A floating plastic piston needs a guide that keeps it off the wall of its cylinder, and this guide has a second task at the top of the bore.

- Bore: oval, 25.5 x 14 mm, round sides, hard-anodised aluminium, drawn to +0.15 / 0 mm.
- Groove in the piston: 6 mm wide, its floor 1.1 mm inside the bore's outline all round. The piston's body is about 0.35 to 0.6 mm clear of the bore.
- The part must go on over the piston's body by hand.
- A 7 mm wide, 0.15 mm thick steel band lies flush in the top of the bore. It hangs down behind the piston and must be pushed back up before the piston's seal reaches it.
- It carries only the piston's weight and friction; the thrust goes elsewhere.
- Greased once, 0.5 m/s. Allow for 6,000 a year.

With little load and endless sliding, the choice is acetal, moulded as a split oval ring.

The outline runs 0.1 mm inside the bore all round. The piston's body is at least 0.35 mm clear, so the ring always touches first. The wall is 1 mm thick and reaches the groove's floor, so the piston can't shift inside the ring. At 5.8 mm wide it has 0.2 mm of play along the groove.

To pass over the body the ring must open by more than 1 mm and spring back. A 1.5 mm split allows that, and a thin acetal wall flexes that far by hand.

The split is at the bottom. The top is therefore unbroken where the steel band crosses it, and as the ring follows the band it presses it back to within a few tenths of a millimetre of its seat, ahead of the seal.

The model, in OpenSCAD:

```openscad
// Wear ring. Split below, it springs into its groove. Its top lifts the seal band back to its seat ahead of the piston seal.

$fn = 96;

BORE_W = 25.5;
BORE_H = 14;
GUIDE_PLAY = 0.1;  // a side, between ring and bore; the bore is drawn to +0.15 / 0
RING_GROOVE_W = 6;
RING_DEPTH = 1.1;
RING_GAP = 1.5;

// The bore's outline, smaller all round by the inset.
module oval(inset = 0) {
    hull()
        for (side = [-1, 1])
            translate([side * (BORE_W - BORE_H) / 2, 0])
                circle(r = BORE_H / 2 - inset);
}

module ring() {
    linear_extrude(height = 2 * (RING_GROOVE_W / 2 - 0.1), center = true)
        difference() {
            oval(GUIDE_PLAY);
            oval(RING_DEPTH);
            translate([-RING_GAP / 2, -BORE_H])
                square([RING_GAP, BORE_H]);
        }
}

ring();
```
